The robot's swinging front body needs closing below and behind. Datum is its pitch axis: y rearward, z up, x across from the middle.

Two 5 mm side plates have inner faces at x = ±116. Their lower edges run straight from (y −211.5, z −53) to (−82, −59), with M3 threads 12, 52 and 92 mm from the front end. A nose panel ends at that front end. The front deck's underside is at z = 74.5, and its rear flange hangs down at y = −100.9.

The rear side carries a junction block on its forward face, with M3 threads at x = 3 and 47, z = 0. A 7 mm cable bundle enters at x = −55, z = −22, through a grommet for a 24 mm hole in 1.5 mm sheet.

It gets scraped by rubble, but the tracks carry the robot. The block and its cables weigh under 0.2 kg. Ten a year.

Bottom and back carry next to nothing, so one folded sheet closes both, with no seam at the corner where grit would enter. I use 5052-H32, 1.5 mm thick: it folds without cracking and suits the grommet. Rubble will mark it, and a rock in mid-span will dent it, but a new one is cheap to cut.

The bottom runs 108 mm back along the plates' edges to y = −103. There it turns up through about 93° into a wall that ends 0.3 mm below the deck, just ahead of the deck's flange.

Two widths make it fit. The wall is 231 mm wide and stands between the side plates with 0.5 mm free on each side. The bottom is 243.4 mm wide, so it lies under the plates' edges and takes their six screws. The wider part stops 8 mm before the fold, clear of the bend.

The part in build123d (millimetres):

```python
"""Front floor."""

import math
from build123d import *

CLEAR = {2: 2.4, 3: 3.4, 4: 4.5, 5: 5.5, 6: 6.6, 8: 9}  # ISO 273 clearance holes
SKIN = 1.5
PLATE = 5
SEAM, LAP = 0.3, 0.7  # gap between panels, and how far they stand over the side plates
FRONT_X = 155
ROLLER_REACH = 34
GROMMET_HOLE = 24
BUNDLE_X = -55
GLAND_Z = 22
FRONT_SIDE_X = FRONT_X - ROLLER_REACH  # outer face
BACK_Y, FRONT_TOP = -103, 74.5
CHIN = (-211.5, -53)
KEEL = (-82, -59)
JUNCTION_X = 25
JUNCTION_SCREWS = 44
TOP = (Align.CENTER, Align.CENTER, Align.MAX)
X, Y, Z = Vector(1, 0, 0), Vector(0, 1, 0), Vector(0, 0, 1)


def facing(point, way):
    """A place whose z points the given way."""
    return Location(Plane(point, z_dir=way))


def on_edge(a, b, steps, xs=(0,), lift=0):
    """Places along the edge from a to b of an anticlockwise side outline, pointing out of it."""
    along = Vector(0, b[0] - a[0], b[1] - a[1]).normalized()
    normal = along.cross(X)
    return [facing(Vector(x, *a) + along * step + normal * lift, normal) for x in xs for step in steps]


def between(a, b, distance):
    return tuple(Vector(a) + (Vector(b) - Vector(a)).normalized() * distance)[:2]


def strip(line, thickness, plane):
    """Section of a bent sheet that lies to the right of the line; the inner bend radius is one thickness."""
    points = [Vector(p) for p in line]
    rights = [(b - a).normalized().cross(Z) for a, b in zip(points, points[1:])]
    pairs = list(zip(rights[:1] + rights, rights + rights[-1:]))
    far = [p + (a + b) * thickness / (1 + a.dot(b)) for p, (a, b) in zip(points, pairs)]
    lefts = [a.cross(b).Z > 0 for a, b in pairs[1:-1]]
    with BuildSketch(plane) as section:
        Polygon(*points, *reversed(far), align=None)
        for near, other, left in zip(points[1:-1], far[1:-1], lefts):
            fillet(section.vertices().sort_by_distance(near)[0], thickness * (1 if left else 2))
            fillet(section.vertices().sort_by_distance(other)[0], thickness * (2 if left else 1))
    return section.sketch


def drilled(places, d, depth):
    """Plain holes that go in against each place's z."""
    with Locations(*places):
        Cylinder(d / 2, depth, align=TOP, mode=Mode.SUBTRACT)


FRONT_MID = FRONT_SIDE_X - PLATE / 2
both = lambda x: (x, -x)
junction_screws = [facing((JUNCTION_X + x, BACK_Y + SKIN, 0), Y) for x in both(JUNCTION_SCREWS / 2)]


def front_floor_screws(xs, lift=0):
    return on_edge(CHIN, KEEL, (12, 52, 92), xs, lift)


corner = between(CHIN, KEEL, math.dist(CHIN, KEEL) * (BACK_Y - CHIN[0]) / (KEEL[0] - CHIN[0]))
with BuildPart() as floor:
    extrude(strip([between(CHIN, KEEL, SEAM), corner, (BACK_Y, FRONT_TOP - SEAM)], SKIN, Plane.YZ), amount=FRONT_SIDE_X - PLATE - 0.5, both=True)
    extrude(strip([between(CHIN, KEEL, SEAM), between(corner, CHIN, 8)], SKIN, Plane.YZ), amount=FRONT_SIDE_X + LAP, both=True)
    drilled(front_floor_screws(both(FRONT_MID), SKIN), CLEAR[3], SKIN)
    drilled([facing((BUNDLE_X, BACK_Y + SKIN, -GLAND_Z), Y)], GROMMET_HOLE, SKIN)
    drilled(junction_screws, CLEAR[3], SKIN)

result = floor.part
```
